- Job: one of two vanes that gather the open lips of a plastic bag and lead them into a narrow slot, ahead of a heat sealer.
- Datum: the slot's middle, where a level shelf meets the upright web that the slot is cut in. Web and shelf are 3 mm stainless sheet, folded with a 3 mm inside radius.
- The slot is 6 mm wide and reaches 35 mm above the shelf, as high as the tallest lip. Its upper end is round, with a 3 mm radius.
- The vanes stand on the shelf, one each side, with their roots at the web and 5 mm between them. Each is turned out 25° from the direction of travel.
- Room: pulley nuts begin 60 mm from the web.
- Film about 0.1 mm thick slides along them at up to 0.2 m/s.
- 1,200 a year, for 600 machines. Wiped daily.

The film only brushes past, so a flat vane of 1.5 mm stainless 304 is stiff enough, and it can be welded to the stainless shelf. It is laser-cut and then tumbled, because a sharp cut edge would score film this thin.

- Height is 35 mm, the same as the slot, so the tallest lip is guided over its whole height.
- Length is 45 mm. At 25° the mouth between the two vanes opens to 5 + 2 x 45 x sin 25° = 43 mm, and the tips end about 41 mm from the web, clear of the pulley nuts.
- The 5 mm throat is narrower than the 6 mm slot, so up to 33.7 mm above the shelf the lips arrive inside the slot's edges and don't catch on them. Higher up the slot's round end is narrower than the throat, and the top 1.3 mm of the tallest lip can catch there. No vane can mend that: the slot's upper end must be cut square at 35 mm, with corners of 0.5 mm radius at most, before web and vanes are made.
- The lower root corner is cut off by 3 x 3 mm to clear the bend between web and shelf.
- The upper outer corner has a 12 mm radius, so a lip that arrives high slides off it.

A flat vane has no hand, so one piece serves both sides.

The part in build123d (millimetres):

```python
"""Lip guide. Stands on the shelf, with its root at the web's slot; x runs along it, and y up.
The origin is its lower root corner, before that is cut off, in the middle of the sheet's thickness; it isn't the slot's middle."""

from build123d import *

GUARD_T = 1.5
FEED_T = 3
FEED_SHELF = 995
BAG_TOP = 1030
LIP_GUIDE_L = 45
LIP_GUIDE_R = 12


def outline(points, plane=Plane.XY):
    """A face through corners (u, v) or (u, v, radius)."""
    with BuildSketch(plane) as face:
        Polygon(*[p[:2] for p in points], align=None)
        for p in points:
            if len(p) > 2:
                fillet(face.vertices().sort_by_distance((p[0], p[1], 0))[0], p[2])
    return face.sketch


height = BAG_TOP - FEED_SHELF
with BuildPart() as vane:
    extrude(outline([(0, FEED_T), (FEED_T, 0), (LIP_GUIDE_L, 0), (LIP_GUIDE_L, height, LIP_GUIDE_R), (0, height)]), GUARD_T / 2,
            both=True)

result = vane.part
```
